This is the middle body of a small robot joint: it holds the motor and carries up to 17 W of heat to its neighbours, in dry air, with the motor reacting on it with up to 0.4 Nm. Measured from its rear end, a 49.95 mm cover spigot fills the first 2 mm and a 49.97 mm bearing plate 2 to 9 mm, with three radial M2 screws at 6 mm (30°, 150° and 270°); a 42.06 mm stator ends at 27.5 mm, with a 2 mm round key at 0° on a 21.4 mm radius; a 45.08 mm motor plate, 2.5 mm thick, starts at 32 mm; and a steel gear ring with a 45.97 mm spigot, 14.5 mm long, seats at 49.5 mm with eight M2 screws on a 50 mm circle, starting at 22.5°. A 40.6 mm winding insulator stands in front of the stator, the outside may reach 55 mm, and we need 1,500 a year.

Stator and motor plate are 0.06 and 0.08 mm over 42 and 45 mm, which asks for a shrink fit in plain bores of those sizes. I turn the housing from 6061-T6 tube: it conducts heat well, and its 42 mm bore grows about 0.12 mm at 150 °C, enough to drop in a stator that is 0.06 mm tight.

The bores step inwards from both ends to a 40.8 mm land, 4.5 mm long. One face of the land stops the stator and the other the motor plate, so neither needs a spacer, and the insulator still clears by 0.1 mm a side.

With a 54 mm outside, the wall is 6 mm round the stator, where the heat enters, and 4 mm at the front, which leaves 1 mm on each side of the M2 threads. They are 6 mm deep. The 2.05 mm keyway is broached right through, since a blind one would need a slower cut. The radial screws are countersunk.

CAD program (FreeCAD, mm):

```python
"""Main housing."""

import math

import FreeCAD as App
import Part
from FreeCAD import Vector

BODY_D = 54
COVER_Z = 16
HOUSING_Z = 65.5
EDGE, LEAD = 0.2, 0.3  # broken edge, lead-in
GLUE = 0.05
NOTCH_R = 25
RADIAL_Z, RADIAL_SEAT_R = 22, 26.9
RADIAL_ANGLES = (270, 30, 150)
NOTCH_ANGLES = tuple(22.5 + 45 * k for k in range(8))
PITCH = {2: 0.4, 2.5: 0.45, 3: 0.5, 42: 0.5}
CLEARANCE = {2: 2.2, 2.5: 2.9, 3: 3.4}
SUNK_HEAD = {2: (3.8, 4.4), 3: (5.5, 6.3)}  # ISO 7046: head, countersink
CHIP_ROOM = 3  # pitches of core hole under a blind thread
HOUSING_THREAD = 6
RING_PILOT_D = 46
STATOR_D = 42
STATOR_TOP_Z = 43.5
STATOR_STOP_D = 40.8
KEY_D = 2
KEY_R = 21.4
KEYWAY_W = KEY_D + GLUE
FRONT_PLATE_Z = 48
FRONT_PLATE_D, FRONT_PLATE_TOP_Z = 45, 50.5
REAR_PLATE_D = 50
REAR_RIM_Z = 25


def polar(r, angle):
    return r * math.cos(math.radians(angle)), r * math.sin(math.radians(angle))


def spots(r, angles, z=0):
    return [Vector(*polar(r, a), z) for a in angles]


class Turned:
    """A turned shape: its outside and its bore from rear to front, as (diameter, height) or (diameter, height, chamfer).

    It keeps them as points in the XZ plane with the chamfers cut, and with z = 0 at its lowest face, which stands at self.base."""

    def __init__(self, outside, bore):
        self.base, self.length = outside[0][1], outside[-1][1] - outside[0][1]
        loop = [(Vector(c[0] / 2, 0, c[1] - self.base), c[2] if len(c) > 2 else 0) for c in outside + bore[::-1]]
        self.points = []
        for k, (corner, size) in enumerate(loop):
            beside = (loop[k - 1][0], loop[(k + 1) % len(loop)][0])
            self.points += [corner + (p - corner).normalize() * size for p in beside] if size else [corner]

    def section(self):
        return Part.Face(Part.makePolygon(self.points + self.points[:1]))


def tapped(size, depth):
    """A tapped blind hole and its core hole, from z = 0 down."""
    core, deep = (size - PITCH[size]) / 2, depth + CHIP_ROOM * PITCH[size]
    thread = Part.makeCylinder(size / 2, depth, Vector(0, 0, -depth))
    return thread.fuse(Part.makeCylinder(core, deep - depth, Vector(0, 0, -deep)))


def countersunk(r, angle, z, hole_d, sink_d, depth):
    """A 90 degree countersunk hole into the side of a round piece."""
    outward = Vector(*polar(1, angle), 0)
    hole = Part.makeCylinder(hole_d / 2, depth + 1, Vector(*polar(r - depth, angle), z), outward)
    # the cone runs on 1 mm past the side
    sink = Part.makeCone(0, sink_d / 2 + 1, sink_d / 2 + 1, Vector(*polar(r - sink_d / 2, angle), z), outward)
    return hole.fuse(sink)


HOUSING = Turned(
    [(BODY_D, COVER_Z, EDGE), (BODY_D, HOUSING_Z, EDGE)],
    [(REAR_PLATE_D, COVER_Z, LEAD), (REAR_PLATE_D, REAR_RIM_Z), (STATOR_D, REAR_RIM_Z, LEAD), (STATOR_D, STATOR_TOP_Z), (STATOR_STOP_D, STATOR_TOP_Z),
     (STATOR_STOP_D, FRONT_PLATE_Z), (FRONT_PLATE_D, FRONT_PLATE_Z), (FRONT_PLATE_D, FRONT_PLATE_TOP_Z, LEAD),
     (RING_PILOT_D, FRONT_PLATE_TOP_Z), (RING_PILOT_D, HOUSING_Z, LEAD)])
RADIAL_SINK_D = SUNK_HEAD[2][1] + BODY_D - 2 * RADIAL_SEAT_R

housing = HOUSING.section().revolve(Vector(0, 0, 0), Vector(0, 0, 1), 360)
# keyway for the stator
housing = housing.cut(Part.makeBox(KEY_R + KEYWAY_W / 2, KEYWAY_W, HOUSING.length, Vector(0, -KEYWAY_W / 2, 0)))
for spot in spots(NOTCH_R, NOTCH_ANGLES, HOUSING.length):
    housing = housing.cut(tapped(2, HOUSING_THREAD).translated(spot))
for a in RADIAL_ANGLES:
    housing = housing.cut(countersunk(BODY_D / 2, a, RADIAL_Z - COVER_Z, CLEARANCE[2], RADIAL_SINK_D, BODY_D - REAR_PLATE_D))

result = housing.removeSplitter()
Part.show(result)
```
